Rejected parts collect at the closed end of a return pan on our bowl feeder. An air jet at 2 bar has to sweep them away from that end, along the floor. Please design its nozzle.

Positions are from the outer face of the pan's end plate and from the pan's floor:

- The nozzle's holder is outside the pan, 46 mm above the floor. Its socket opens downward, is 3.1 mm in diameter and 5 mm deep to the air passage. Its axis is 14 mm out from the plate.
- The plate is 2 mm thick and has a 4 mm hole straight in front of the socket's axis, 6 mm above the floor.

Holder and nozzle are joined first and then pushed straight toward the plate. Everything rides on the bowl, 257 mm from its axis, and twists 0.2° each way at 120 Hz. Cleaning is by wet cloth. Sixty a year.

The air comes from above and must leave level, through a hole low in the plate. A single tube with one right-angle bend does that, without another joint to leak.

I use 304 tube, 3 mm outside and 2 mm inside. The stem is 36 mm long: 5 mm sit in the socket, and the rest brings the bend down to the hole. The bend has a radius of 9 mm, three tube diameters, so that the thin wall doesn't kink. It uses 9 of the 14 mm in front of the plate and thus stays wholly outside.

The last 15 mm are straight. They slide through the hole when the holder is pushed on, with 0.5 mm of play all round, and end 8 mm inside the pan.

The free 60 mm weigh 1.9 g. Shaken with 0.9 mm x (754/s)² = 510 m/s², they pull with about 1 N, 27 mm below the holder. That is 27 / 2.1 = 13 N/mm² in the tube, so it needs no second support.

The model, in FreeCAD:

```python
"""Pan nozzle, drawn upside down: the origin is the middle of the stem's end in the socket, z points down and x into the pan."""

import FreeCAD as App
import Part
from FreeCAD import Vector

NOZZLE_D = 3
NOZZLE_BORE = 2
NOZZLE_R = 9
PAN_NOZZLE = (36, 90, 15)


def nozzle(stem, bend, tip):
    """A fine tube along z, bent toward +x."""
    disc = Part.Face(Part.Wire(Part.makeCircle(NOZZLE_D / 2)))
    bore = Part.Face(Part.Wire(Part.makeCircle(NOZZLE_BORE / 2)))
    ring = disc.cut(bore).Faces[0]
    top = ring.translated(Vector(0, 0, stem))
    centre = Vector(NOZZLE_R, 0, stem)
    axis = Vector(0, 1, 0)

    straight = ring.extrude(Vector(0, 0, stem))
    knee = top.revolve(centre, axis, bend)
    end = top.extrude(Vector(0, 0, tip)).rotated(centre, axis, bend)
    return straight.multiFuse([knee, end]).removeSplitter()


result = nozzle(*PAN_NOZZLE)
Part.show(result)
```
